Apples roll from a tray down a 10 degree slope onto a small conveyor of the robot. At the conveyor's drum there is a gap that would trap them. Bridge it.

Datum: the lower edge of the tray's support, at the height of the running surface; distances count downhill along the slope. The drum's axis is 109 mm on and 32 mm below the surface's plane. Tensioning the belt can bring it up to 7 mm back toward the datum and 4 mm further down. The belt's outer face turns on a radius of 32 mm. Its rubber fingers reach out to 62 mm. They are 10 mm wide and stand in four rows, 18 and 54 mm to each side of the middle. The belt can wander by 1 mm.

Aluminium side walls stand 154 mm apart. Foam will be glued on top. Apples weigh up to 0.4 kg, but a hand may press 50 N on any point. It gets wet and sticky. 60 a year.

The belt's fingers have to pass through whatever fills the gap, so the bridge is a comb. It is a flat piece of 3 mm 5052-H32, laser-cut and welded between the side walls it touches.

Four slots, 18 mm wide, leave 4 mm on each side of a finger, against 1 mm of wander. They are 44 mm deep and end 48 mm from the datum. There the sheet's underside is √(61² + 29²) = 67.5 mm from the drum's axis, over 5 mm outside the fingers' circle. With the drum set as far out as it goes to tension the belt, that distance is √(54² + 33²) = 63.3 mm, and the fingers still clear the sheet by over 1 mm.

The teeth reach 92 mm downhill. Their tips then stand a little under 2 mm off the belt, too close for a stem or leaf to wedge an apple. With the drum set as far out as it goes, this gap grows to about 3 mm. A thin stem can then enter it, but the belt runs up out of the gap and draws nothing in.

A hand on an inner tooth, 18 mm wide, bends it with 50 N x 44 mm. That gives 2,200 / (18 x 3² / 6) = 81 MPa, under half the yield strength. The uphill end narrows to 132 mm over its last 12 mm.

CAD program (FreeCAD, mm):

```python
"""Feed comb. Bridges the gap at the drum; the belt's fingers pass between its teeth.

x = 0 is the brief's datum, but x points uphill, so distances downhill are negative. The top face is z = 0.
"""

import FreeCAD as App
import Part
from FreeCAD import Vector

CONVEYOR_HALF = 77
SHEET_T = 3
FINGER_ROWS = range(-54, 55, 36)
COMB_SLOT = 18
FEED_COMB = (-92, -48, -3)
INLET_HALF = 68


def both_sides(points):
    """A whole outline from its half at positive v."""
    return points + [(u, -v) for u, v in reversed(points)]


def slot(v):
    """A slot with rounded corners, open at the tips and centred on y = v."""
    length = 2 * (roots - tips)
    box = Part.makeBox(length, COMB_SLOT, SHEET_T + 2, Vector(tips - length / 2, v - COMB_SLOT / 2, t - 1))
    upright = [e for e in box.Edges if e.BoundBox.ZLength > SHEET_T]
    return box.makeFillet(3, upright)


t = -SHEET_T

tips, roots, end = FEED_COMB
neck = end - 12

points = both_sides([(tips, CONVEYOR_HALF), (neck, CONVEYOR_HALF), (neck, INLET_HALF - 2), (end, INLET_HALF - 2)])
outline = Part.makePolygon([Vector(u, v, 0) for u, v in points + points[:1]])
plate = Part.Face(outline).extrude(Vector(0, 0, t))

result = plate.cut([slot(v) for v in FINGER_ROWS]).removeSplitter()
Part.show(result)
```
